Each front post of a 300 kg carrier screws into a steel block, and the block needs support beside the rib that it is welded to. Design that support.

From the vehicle's centreline, the rib's outer face is at y 124. The block reaches out to y 143 and the post's axis is at y 127. The block's underside is 72 above the ground and the floor plate's top 37.7. Lengthwise, the block covers 18 each way from the post's axis. The M12 hole for the post runs right through it. The post brings 736 N straight down.

A cable grommet sits on the rib's outer face, 21 across, its centre 16 behind the post's axis and 56 above the ground. Keep off it. Indoor use; 600 a year.

The load is small and goes straight down, so a simple upright plate under the block is enough. It is laser-cut S235, 9.53 thick, welded to floor and block.

It fills the 34.3 between floor and block. At the top it is 19 wide, out to the block's edge at y 143, and at the floor it spreads to 24. The block's M12 hole opens above it and takes 79 of the 19 × 9.53 = 181 mm² there, so bearing stress at the top is 736 / 102 = 7 MPa, still very little for S235.

The grommet sets the thickness. Its lip begins 5.5 behind the post's axis, and half of 9.53 leaves 0.7 clear. A 12.7 plate centred there would run into the lip by almost 1 mm. There are no holes or tabs: rib, floor and block give three edges to set it against for welding. They leave it free to slide lengthwise, where only 0.7 is clear, so a stop in the welding jig must hold it within 0.5 of its place.

The model, in CadQuery:

```python
"""Post gusset."""

import cadquery as cq

T_RIB = 9.53
T_FLOOR = 12.7
GROUND = 25
FLOOR_TOP = GROUND + T_FLOOR
RIB_Y = 114.5
RIB_OUT = RIB_Y + T_RIB
CHANNEL_Y = 143
FOOT_Z = 72


gusset = (
    cq.Workplane("YZ")
    .polyline([(RIB_OUT, FLOOR_TOP), (CHANNEL_Y + 5, FLOOR_TOP), (CHANNEL_Y, FOOT_Z), (RIB_OUT, FOOT_Z)])
    .close()
    .extrude(T_RIB / 2, both=True)
)

result = gusset
```
